Lower half of a table controller for therapy air, 20,000 a year. Datum: centre of the underside, z up, front at -y.

- Lid: meets it at z = 34, outline 190 x 135 mm with 6 mm corners; four 2.9 mm screws from below at (±83, ±55.5).
- Pump: lies along y in a rubber sleeve, 33 mm in diameter and 12 mm long, centred at (-61, -26, 20). Its clamp screws down at x = -84.5 and -37.5, z = 20.
- Three valves, 26 x 15 x 14 mm plus a 9 mm head at +x: bodies centred at x = -17, y = 11, 28 and 45, z = 20. Their clamp plate screws down at y = -1 and 57, z = 28.35. Tubes push them along x.
- Air manifold: 7 mm rod along y at (50, 3, 20).
- Ports at z = 20: M12 at x = -24 and 24 in front, M8 at x = -43 behind.
- Rubber feet: four, 12 mm across and 5 mm high, glued to the underside at (±80, ±45). They hold the floor off the table, so that air can reach it.

It sheds up to 19 W with the lid, whose outlets are centred at z = 42.5. The pump's motor, at y = -20 to -58, needs cool air from below.

Everything heavy sits in this half, so it is one ABS moulding that locates each unit and leaves only two clamps to screw down. The walls are 2.4 mm with 1° of draft.

- **Cradles:** ribs 1.6 mm thick are cut to the shape of sleeve, valves and manifold. Two more ribs stop the valves at both ends against the push of the tubes.
- **Clamp bosses:** 6.5 mm across with 2.3 mm pilots, 10 mm deep. Cores from below keep them thin, which limits sink marks.
- **Lid:** a tongue 1.1 mm thick and 2 mm high locates it. The screws sit in deep wells inside four posts, so short ones reach.
- **Air:** 21 slots of 22 x 2 mm in the floor give about 900 mm², with one field under the motor.
- **Ports:** holes of 12.4 and 8.4 mm, made by one slide in front and one behind.

The part in CadQuery (millimetres):

```python
"""Bottom shell."""

import math
import cadquery as cq

DRAFT, LEAD_IN = 1, 0.5
MANIFOLD_D = 7
MANIFOLD_L = 42
BRANCH_PITCH = 10
CASE_L, CASE_W, CASE_R, CASE_EDGE = 190, 135, 6, 3.5
PARTING, WALL = 34, 2.4
TONGUE_T = 1.1
TONGUE_H = 2
RIB_T = 1.6
BLEND = 0.6
POSTS = [(x, y) for x in (-83, 83) for y in (-55.5, 55.5)]
POST_D, POST_BORE, BOSS_D, BOSS_CORE, PILOT, PILOT_DEEP, SCREW_HOLE = 10.5, 6.4, 6.5, 3.2, 2.3, 10, 3.2
VENTS, VENT_COUNT, VENT_PITCH, VENT_L, VENT_W = [(-59, -46), (4, -38), (72, 20)], 7, 4, 22, 2  # inlets in the floor, the first under the motor
AIR_Z = 20  # height of the ports, pump and valves
COUPLING_X, SIGNAL_X, JACK_X = -24, 24, -43
PORT_HOLE, JACK_HOLE = 12.4, 8.4
PUMP_X, PUMP_Y = -61, 6
PUMP_SLEEVE_D = 33
PUMP_SLEEVE_L = 12
SADDLE_Y = -32
CRADLE_PITCH = 8
SADDLE_SPAN = 47
VALVE_X, VALVE_Y, VALVE_PITCH = -17, 28, 17
VALVE_L = 26
VALVE_W = 15
VALVE_H = 14
VALVE_HEAD = 9
VALVES = {name: (VALVE_X, VALVE_Y + k * VALVE_PITCH, AIR_Z) for name, k in (("flex", 1), ("extend", 0), ("bleed", -1))}
PLATE_SPAN = 58
NOTCH = 3
VALVE_PLAY = 0.1
PAD_T, PAD_SQUEEZE = 2, 0.65
PLATE_Z = AIR_Z + VALVE_H / 2 + PAD_T - PAD_SQUEEZE
LINE_MANIFOLD = (50, 3, AIR_Z)
SADDLE_SCREWS = [(PUMP_X + s * SADDLE_SPAN / 2, PUMP_Y + SADDLE_Y) for s in (-1, 1)]
PLATE_SCREWS = [(VALVE_X, VALVE_Y + s * PLATE_SPAN / 2) for s in (-1, 1)]


def turned(profile):
    """A body of revolution from (radius, height) points."""
    return cq.Workplane("XZ").polyline(profile).close().revolve(360, (0, 0, 0), (0, 1, 0))


def plan(inset):
    return cq.Sketch().rect(CASE_L - 2 * inset, CASE_W - 2 * inset).vertices().fillet(CASE_R - inset)


def tub(inset):
    """A shell's body from the parting line, so far inside its skin."""
    return (
        cq.Workplane(cq.Plane((0, 0, PARTING), (1, 0, 0), (0, 0, -1)))
        .placeSketch(plan(inset))
        .extrude(PARTING - inset, taper=DRAFT)
        .faces("<Z")
        .edges()
        .fillet(CASE_EDGE - inset)
    )


def peg(d, z0, z1):
    """A round boss or core, d across at z1 and drafted toward z0."""
    return turned([(0, z0), (d / 2 + (z1 - z0) * math.tan(math.radians(DRAFT / 2)), z0), (d / 2, z1), (0, z1)])


def boss(d, z0, z1):
    """A peg that stands on z0, blended into the wall."""
    root = d / 2 + (z1 - z0 - BLEND) * math.tan(math.radians(DRAFT / 2))
    return turned([(0, z0), (root + BLEND, z0), (root, z0 + BLEND), (d / 2, z1), (0, z1)])


def rib(length, width, top):
    return cq.Workplane(origin=(0, 0, WALL)).rect(length, width).extrude(top - WALL, taper=DRAFT / 2 + 0.1)


def rod(d, length, center):
    """A cylinder along Y."""
    return cq.Workplane("XZ", origin=center).circle(d / 2).extrude(length / 2, both=True)


CLAMP_BOSSES = [(at, AIR_Z) for at in SADDLE_SCREWS] + [(at, PLATE_Z) for at in PLATE_SCREWS]
PORTS = [(COUPLING_X, -1, PORT_HOLE), (SIGNAL_X, -1, PORT_HOLE), (JACK_X, 1, JACK_HOLE)]


def underside_cores():
    """Wells for the case screws, and the cores that keep the clamp bosses thin."""
    return [peg(POST_BORE, 0, PARTING - WALL).translate((*at, 0)) for at in POSTS] + [
        peg(BOSS_CORE, 0, top - PILOT_DEEP - 2).translate((*at, 0)) for at, top in CLAMP_BOSSES
    ]


shell = tub(0).cut(tub(WALL))

# tongue
parting = cq.Workplane(origin=(0, 0, PARTING))
tongue = parting.placeSketch(plan(WALL - TONGUE_T)).extrude(TONGUE_H)
tongue = tongue.cut(cq.Workplane(origin=(0, 0, PARTING)).placeSketch(plan(WALL)).extrude(TONGUE_H))
shell = shell.union(tongue)

for at in POSTS:
    shell = shell.union(boss(POST_D, WALL, PARTING).translate((*at, 0)))
for at, top in CLAMP_BOSSES:
    clamp_boss = (
        boss(BOSS_D, WALL, top)
        .faces(">Z")
        .workplane()
        .cskHole(PILOT, PILOT + 2 * LEAD_IN, 82, PILOT_DEEP)
    )
    shell = shell.union(clamp_boss.translate((*at, 0)))

# cradle of the pump
for s in (-1, 1):
    shell = shell.union(
        rib(PUMP_SLEEVE_D + 4, RIB_T, AIR_Z - 6).translate((PUMP_X, PUMP_Y + SADDLE_Y + s * CRADLE_PITCH / 2, 0))
    )
shell = shell.cut(rod(PUMP_SLEEVE_D, PUMP_SLEEVE_L, (PUMP_X, PUMP_Y + SADDLE_Y, AIR_Z)))

# cradle of the valves
valve_rib = rib(RIB_T, 3 * VALVE_PITCH + 3, AIR_Z - VALVE_H / 2 + NOTCH)
for s in (-1, 1):
    shell = shell.union(valve_rib.translate((VALVE_X + s * (VALVE_L - 6) / 2, VALVE_Y, 0)))
shell = shell.cut(
    cq.Workplane().pushPoints(list(VALVES.values())).box(VALVE_L, VALVE_W + 2 * VALVE_PLAY, VALVE_H)
)

# end stops take the push of the tubes, and keep the valves' tags off the plate
for s in (-1, 1):
    shell = shell.union(
        valve_rib.translate((VALVE_X + VALVE_HEAD / 2 + s * (VALVE_L + VALVE_HEAD + RIB_T) / 2, VALVE_Y, 0))
    )

# cradle of the manifold
for s in (-1, 1):
    shell = shell.union(
        rib(MANIFOLD_D + 4, RIB_T, AIR_Z - 1).translate((LINE_MANIFOLD[0], LINE_MANIFOLD[1] + s * BRANCH_PITCH, 0))
    )
shell = shell.cut(rod(MANIFOLD_D, MANIFOLD_L, LINE_MANIFOLD))

for core in underside_cores():
    shell = shell.cut(core)
shell = shell.cut(cq.Workplane().pushPoints(POSTS).circle(SCREW_HOLE / 2).extrude(PARTING + 1))

# cool air comes in through these
for x, y in VENTS:
    shell = shell.cut(
        cq.Workplane(origin=(x, y, 0))
        .rarray(VENT_PITCH, 1, VENT_COUNT, 1)
        .slot2D(VENT_L, VENT_W, 90)
        .extrude(WALL)
    )

for x, hand, d in PORTS:
    shell = shell.cut(rod(d, 4 * WALL, (x, hand * CASE_W / 2, AIR_Z)))

result = shell
```
